A linear slide under a machine's table needs a lid against drips and dust. The moving carriage reaches out under both long edges of the lid, so it can be held only at its ends.

Measure heights from the slide's underside and widths from its centre line. The end plates stand 468 mm apart and are 120 mm wide and 28 mm high. Each offers 3.4 mm holes at ±55.5, height 24. Inside, the carriage rises to 25 mm within ±51. Its arms pass outward with their tops at 16.5 mm, and from ±61 outward they rise beside the lid to carry the table. The table slides over everything at 33 mm. A hand wiping the lid presses with 20 N at mid-length, and it must not touch the carriage then. Oil drips and alcohol wipes are normal. Yearly need: 300.

A constant section held only at its ends suits an extrusion, cut to 468 mm and tapped. It is 6063 with a 2 mm wall.

The top lies at 28 mm, level with the end plates and 5 mm under the table. Its underside at 26 mm clears the carriage by 1 mm. Skirts run down to 17.5 mm, which leaves 1 mm over the arms and closes as much of the side as the motion allows. They also stiffen the flat top: with them and the bosses the section has about 1,600 mm⁴, so 20 N at mid-span bends it about 0.4 mm, within the 1 mm. A hand leaning with 50 N would use that up.

Bosses in the upper corners, starting at ±52.5, carry an M3 thread 8 mm deep at each end. They stay 1.5 mm outside the carriage's middle. The skirts' outer faces, at ±60, are flush with the end plates and leave 1 mm to the arms where these rise.

The part in FreeCAD (millimetres):

```python
"""Y cover."""

import FreeCAD as App
import Part
from FreeCAD import Vector

PITCH = {3: 0.5, 4: 0.7, 5: 0.8, 6: 1.0}  # ISO metric coarse
Y_W, Y_H, Y_FRONT, Y_L = 120, 28, 10, 468
Y_MID = 261
Y_SKIRT_Z = 17.5
Y_COVER_T = 2
Y_COVER_PORT = (55.5, 24)
Y_START, Y_END = Y_FRONT - Y_MID, Y_FRONT + Y_L - Y_MID
LEFT = Vector(-1, 0, 0)
RIGHT = Vector(1, 0, 0)


def grid(dx, dy, x=0, y=0):
    """The corners of a rectangle, or the ends of a line, about x, y."""
    return [(x + i, y + j) for i in sorted({-dx / 2, dx / 2}) for j in sorted({-dy / 2, dy / 2})]


def at_x(x, spots):
    return [Vector(x, y, z) for y, z in spots]


Y_COVER_PORTS = grid(2 * Y_COVER_PORT[0], 0, 0, Y_COVER_PORT[1])


def drill(part, spots, out, d, depth):
    return part.cut([Part.makeCylinder(d / 2, depth, spot, -out) for spot in spots])


def tap(part, spots, out, size, depth):
    """A blind thread over its tapping hole."""
    part = drill(part, spots, out, size - PITCH[size], depth + 2 * PITCH[size])
    return drill(part, spots, out, size, depth)


def prism(section, start, end):
    """A section drawn out along x."""
    points = at_x(start, section)
    face = Part.Face(Part.makePolygon(points + points[:1]))
    return face.extrude(Vector(end - start, 0, 0))


def y_cover_section():
    edge, port = Y_W / 2, Y_COVER_PORT
    half = [
        (edge - 1, Y_H),
        (edge, Y_H - 1),
        (edge, Y_SKIRT_Z),
        (edge - Y_COVER_T, Y_SKIRT_Z),
        (edge - Y_COVER_T, port[1] - 3),
        (port[0] - 3, port[1] - 3),
        (port[0] - 3, Y_H - Y_COVER_T),
    ]
    return half + [(-a, h) for a, h in half[::-1]]


cover = prism(y_cover_section(), Y_START, Y_END)
for end, out in ((Y_START, LEFT), (Y_END, RIGHT)):
    cover = tap(cover, at_x(end, Y_COVER_PORTS), out, 3, 8)

result = cover
Part.show(result)
```
